The tail of an indoor transport vehicle needs an outer wall. It wraps the back and both flanks and must take knocks from crates. Datum: floor level, midway between the drive wheels.

- Body outline 630 × 440 mm, corner radius 45 mm. Side panels end 85.2 mm behind the datum.
- A 4 mm top frame rests on the wall at 293 mm. A bumper lies below 81 mm from 145 mm behind the datum; ahead of 125 mm the wall must hide the wheel bay down to 63 mm.
- M5 fixing points on each flank: 120 and 205 mm back, 112 mm high. Their supports, on a welded frame, vary by 0.7 mm.
- Flank openings: button pocket 73 × 55 mm, oval, at 178 back and 203.5 high; antenna plug 12 mm at 158.5 and 265.5, with M3 inserts needing 4.2 mm holes 52 mm either side.
- Tail openings: socket recess 94 × 48 mm at 201.5 high; two contact noses, 47 × 16 mm, at 98 and 123 high.
- 300 a year.

At 300 a year a press or moulding tool for a wall this size would cost too much per part. One strip of 1.5 mm DC01, laser-cut flat with every opening in it and rolled at two corners, needs no tool of its own. There is also no seam at the visible corners. The blank is about 857 × 230 mm.

The wall starts 86 mm back, which leaves a 0.8 mm seam to the side panel. Over the bumper its lower edge is at 82 mm, and it drops to 63 mm ahead of 125 mm, beside the wheel bay.

The fixing holes are 6.5 mm for M5 screws. That gives 0.75 mm of play each way and takes up the variation of the supports.

The contact windows are 49 × 18 mm, so each nose has 1 mm of room all round. This leaves a 7 mm bridge of sheet between them. Their corners have a 3 mm radius.

The part in build123d (millimetres):

```python
"""Rear skin."""

from build123d import *

HALF_L, HALF_W, CORNER_R, HEIGHT = 315, 220, 45, 300
DECK_T = 3
TOP_Z = HEIGHT - DECK_T
SKIN_T = 1.5
SEAM_X = 86
SKIRT_Z, SKIRT_X, HEM_Z = 63, 125, 82  # the skirt beside the wheels hangs below the hem
RIM_T = 4
COVER_HOLE = 6.5
LOW_SCREW_Z = 112
COVER_SCREW_X = (120, 205)
STOP_X = 178
STOP_Z = 203.5
POCKET_L = 73
POCKET_H = 55
ANTENNA_X = 158.5
ANTENNA_Z = 265.5
ANTENNA_PITCH = 104
ANTENNA_HOLE = 12
RECESS_W, RECESS_H, RECESS_Z = 94, 48, 201.5
BLADE_Z = 110.5
BLADE_PITCH = 25
WINDOW_W = 49
WINDOW_H = 18
WINDOW_R = 3
CLINCH = {3: (4.2, 6.3, 1.5), 4: (5.4, 7.9, 2), 5: (6.4, 8.7, 2)}  # hole, body, height
SIDES = (-1, 1)
BLADES_Z = [BLADE_Z + k * BLADE_PITCH / 2 for k in SIDES]


def plan(inset, start=None, width=None, end=1, radius=None):
    """The body's outline, inset; with start, only what lies beyond it at that end; with width, only a band."""
    with BuildSketch() as outline:
        RectangleRounded(2 * (HALF_L - inset), 2 * (HALF_W - inset), radius or CORNER_R - inset)
        if width:
            offset(amount=-width, mode=Mode.SUBTRACT)
        if start:
            with Locations((end * (start + HALF_L), 0)):
                Rectangle(2 * HALF_L, 4 * HALF_W, mode=Mode.INTERSECT)
    return outline.sketch


def skin(end):
    """The wrapper of a cover, with its skirt and screw holes."""
    with BuildPart() as wrapper:
        with Locations((0, 0, SKIRT_Z)):
            add(extrude(plan(0, SEAM_X, SKIN_T, end), amount=TOP_Z - RIM_T - SKIRT_Z, dir=(0, 0, 1), mode=Mode.PRIVATE))
        with BuildSketch(Plane.XZ):
            with Locations((end * (SKIRT_X + HALF_L / 2), HEM_Z / 2)):
                Rectangle(HALF_L, HEM_Z)
            with Locations(*[(end * x, LOW_SCREW_Z) for x in COVER_SCREW_X]):
                Circle(COVER_HOLE / 2)
        extrude(amount=HALF_W, both=True, mode=Mode.SUBTRACT)
    return wrapper.part


with BuildPart() as cover:
    add(skin(1))
    with BuildSketch(Plane.XZ):
        with Locations((STOP_X, STOP_Z)):
            SlotOverall(POCKET_L, POCKET_H)
        with Locations((ANTENNA_X, ANTENNA_Z)):
            Circle(ANTENNA_HOLE / 2)
            with GridLocations(ANTENNA_PITCH, 0, 2, 1):
                Circle(CLINCH[3][0] / 2)
    extrude(amount=HALF_W, both=True, mode=Mode.SUBTRACT)
    with BuildSketch(Plane.YZ.offset(HALF_L)):
        with Locations((0, RECESS_Z)):
            RectangleRounded(RECESS_W, RECESS_H, SKIN_T)
        with Locations(*[(0, z) for z in BLADES_Z]):
            RectangleRounded(WINDOW_W, WINDOW_H, WINDOW_R)
    extrude(amount=-SKIN_T, mode=Mode.SUBTRACT)

result = cover.part
```
